A hook lever holds a drone's folding arm shut with a pull of 3.1 kN, and this part is the pivot it turns on, which must also let a fitter adjust how tightly the lever draws and take up wear later. The lever is 5.8 mm thick with a 15 mm bore and lies against the flat underside of an aluminium fitting, which has a 14 mm seat, 7 mm deep, with an M6 thread at its centre. It is used outdoors by hand, is reset with an ordinary spanner, and 480 are made a year.

Adjustment without loose shims calls for an eccentric: a shank that sits in the fitting and a journal set off from it. I mill it from 303 stainless, which needs no coating on the running face.

The shank is 13.96 mm across and goes 7 mm into its seat. The journal is 14.96 mm and stands 0.3 mm off the shank's axis, so turning the part moves the lever's pivot 0.3 mm either way. At 3.1 kN the journal presses on the lever with 36 MPa and the shank on its seat with 32 MPa on average.

A 19 mm hexagon, 3 mm high, takes the spanner and keeps the lever on. It leaves the 5.8 mm lever 0.2 mm of play, so the clamped screw doesn't pinch it. The 6.6 mm screw hole lies on the shank's axis, so it stays in line with the thread at every setting.

The part in OpenSCAD (millimetres):

```openscad
// Latch eccentric.

$fn = 96;

CLEAR_6 = 6.6;
RUN = 0.04;  // play of a running or sliding pin
GLUE_LINE = 0.1;
SLEEVE_H = 48;
LATCH_BORE = 15;
// the latch turns on an eccentric that sets its draw
ECCENTRIC = 0.3;
ECCENTRIC_D = 14;
ECCENTRIC_SINK = 7;
ECCENTRIC_GRIP = 6;
ECCENTRIC_HEX = [19, 3];  // across flats, height
eps = 0.01;

// A flat-bottomed hole below the origin.
module bore(diameter, depth) {
    translate([0, 0, -depth])
        cylinder(d = diameter, h = depth + eps);
}

module post(diameter, height) {
    cylinder(d = diameter, h = height);
}

// z = 0 is the fitting's underside, and z points down, out of the seat.
// It is turned by its hexagon until the lever shuts with 100 N, and clamped
// by its screw; the arm's stop faces then stay shut in hover.
module latch_eccentric() {
    flats = ECCENTRIC_HEX[0];
    height = ECCENTRIC_HEX[1];

    difference() {
        union() {
            translate([0, ECCENTRIC, -ECCENTRIC_SINK])
                post(ECCENTRIC_D - RUN, ECCENTRIC_SINK + ECCENTRIC_GRIP);
            translate([0, 0, GLUE_LINE])
                post(LATCH_BORE - RUN, ECCENTRIC_GRIP);
            translate([0, 0, ECCENTRIC_GRIP])
                cylinder(r = flats / 2 / cos(30), h = height, $fn = 6);
        }
        translate([0, ECCENTRIC, ECCENTRIC_GRIP + height])
            bore(CLEAR_6, SLEEVE_H);
    }
}

latch_eccentric();
```
